Each roller of a small walking toy needs an axle, driven by a gear inside the foot. Measure along the axle from the gear case's joint, outward positive.

- Inner bearing: a plastic bore of at least 2.12 mm, closed at -11.1 mm. Its mouth is at 1.1 mm for one roller and at -1.7 mm for the other, where a worm wheel turns beside the axle: from -1.2 to 1.2 mm, with its rim 2.0 mm from the axle's centre line.
- Outer bearing: 2.12 mm bore, 5.5 to 6.6 mm.
- Gear: acetal, 1.97 mm bore from 2.0 to 5.3 mm. It slides on from outside and must stop at 2.0 mm.
- Roller: acetal, 1.97 mm blind bore from 6.9 to 12.1 mm; the load acts at 10.4 mm.

Gear and roller must turn with the axle. Worst loads: 38 mN m of torque and the toy's full 3.2 N on one roller. 97 rpm, greased, indoors. 800,000 a year.

The bores call for a 2 mm axle. Bending at the outer bearing is 3.2 N x 4.35 mm = 14 N mm, or 18 MPa; torque adds 38 / 1.57 = 24 MPa in shear, or 38 / 1.30 = 29 MPa at the 1.88 mm roots of the knurls. Plain soft steel is ample, so the choice falls on what forms fastest.

At 800,000 a year that is cold heading from wire. It upsets a ring, 3.6 mm across and 0.7 mm wide, without cutting waste. The ring's outer face lies at 2.0 mm and stops the gear. Its inner face, at 1.3 mm, clears the nearer bearing by 0.2 mm, and its edge would pass the worm wheel's rim with 0.2 mm to spare.

The axle runs from -10.9 to 12.1 mm, 23 mm in all. That leaves 0.2 mm at the closed bearing, while the other end meets the floor of the roller's bore and sets its place. The seats of gear and roller are knurled to carry the torque in plastic. A smooth 2.0 mm seat would press on the gear's bore with about 25 MPa. At a greased friction of 0.1 that holds some 50 mN m when new, but only about 26 once the acetal has relaxed by half, a third short of the 38.

So straight knurls with 24 grooves are rolled on after heading, from 2.3 to 5.0 mm and from 7.2 to 11.5 mm; the bearing between them runs on the plain 2.0 mm. Their crests are drawn at 2.065 mm and may lie from 2.05 to 2.08 mm. These bite at least 0.04 mm deep in the 1.97 mm bores and still pass the 2.12 mm outer bearing, with at least 0.04 mm to spare on the diameter. In the gear, which has the shorter knurl, 38 N bears on 24 x 0.04 x 2.7 = 2.6 mm2 of acetal. That is 15 MPa, and acetal yields at about 60. The two knurls are rolled in one pass to lie in line, because the gear crosses the roller's seat on its way in. The 2.2 mm between them is shorter than the gear's bore, so the gear enters the second before it leaves the first. Both ends have 0.3 mm chamfers: the outer one starts the press fits, the inner one enters the bearing. Nickel keeps off rust.

The part in build123d (millimetres):

```python
"""Axle, knurled under the gear and the roller."""

import math
from build123d import *

PIN = 2
LEAD = 0.3  # chamfer that leads a peg or shaft in
ROLLER_X = (6.9, 13.1)
AXLE_END = ROLLER_X[1] - 1
GEAR_X = (3.5, 5.3)
GEAR_HUB = (3.8, 1.5)
SHOULDER_RING = (3.6, 0.7)
KNURL = (2.065, 1.88, 24)  # diameters of crests (2.05 to 2.08) and roots; number of grooves
CASE_X = (-11, 6.6)


def spot(axis, a, b, w):
    """The point at w along an axis; a and b are the other two coordinates in their order."""
    return Vector({"x": (w, a, b), "y": (a, w, b), "z": (a, b, w)}[axis])


def outline(axis, corners, w, grow=0):
    """The face across an axis at w, through rounded corners and grown outward."""
    points = [Vector(*c[:2]) for c in corners]
    sense = math.copysign(1, sum(p.cross(q).Z for p, q in zip(points, points[1:] + points[:1])))
    arcs = []
    for k, (point, corner) in enumerate(zip(points, corners)):
        come, go = (point - points[k - 1]).normalized(), (points[(k + 1) % len(points)] - point).normalized()
        half = math.atan2(come.cross(go).Z, come.dot(go)) / 2
        point += Vector(come.Y + go.Y, -come.X - go.X).normalized() * (sense * grow / math.cos(half))
        r = max(corner[2] + grow * math.copysign(1, half * sense), 0.3) if corner[2:] and corner[2] else 0
        reach, crest = r * math.tan(abs(half)), (go - come).normalized() * (r / math.cos(half) - r)
        arcs.append([spot(axis, p.X, p.Y, w) for p in (point - come * reach, point + crest, point + go * reach)])
    edges = []
    for arc, after in zip(arcs, arcs[1:] + arcs[:1]):
        edges += [Edge.make_three_point_arc(*arc)] if arc[0] != arc[2] else []
        edges.append(Edge.make_line(arc[2], after[0]))
    return Face(Wire(edges))


def turned(profile, axis=Axis.Z):
    """A solid of revolution through (height, radius) corners; a third size rounds a corner."""
    plane = Plane(axis.position, z_dir=axis.direction)
    return Solid.revolve(plane.from_local_coords(outline("y", [(r, h, *rounding) for h, r, *rounding in profile], 0)), 360, axis)


GEAR_SEAT = GEAR_X[0] - GEAR_HUB[1]
KNURLS = [(GEAR_SEAT + LEAD, GEAR_X[1] - LEAD), (ROLLER_X[0] + LEAD, AXLE_END - 2 * LEAD)]  # under the gear and the roller, clear of the bearing


def shaft_profile(start, seat, end):
    """A shaft with an upset ring, whose outer face is the seat, and raised where it is knurled."""
    r, (ring, width), crest = PIN / 2, SHOULDER_RING, KNURL[0] / 2
    bands = [corner for a, b in KNURLS for corner in ((a - 0.05, r), (a + 0.05, crest), (b - 0.05, crest), (b + 0.05, r))]
    return [(start, 0), (start, r - LEAD), (start + LEAD, r), (seat - width, r), (seat - width, ring / 2), (seat, ring / 2), (seat, r), *bands,
            (end - LEAD, r), (end, r - LEAD), (end, 0)]


def knurl_grooves():
    """Straight grooves of 90 degrees, in line on both seats."""
    _, root, count = KNURL
    reach = 0.12  # past the crests
    corners = [(root / 2, 0), (root / 2 + reach, -reach), (root / 2 + reach, reach)]
    return [Solid.extrude(outline("z", corners, a), Vector(0, 0, b - a)).rotate(Axis.Z, 360 * k / count) for a, b in KNURLS for k in range(count)]


AXLE_SHAFT = shaft_profile(CASE_X[0] + 0.1, GEAR_SEAT, AXLE_END)

with BuildPart() as shaft:
    add(turned(AXLE_SHAFT))
    add(knurl_grooves(), mode=Mode.SUBTRACT)

result = shaft.part
```
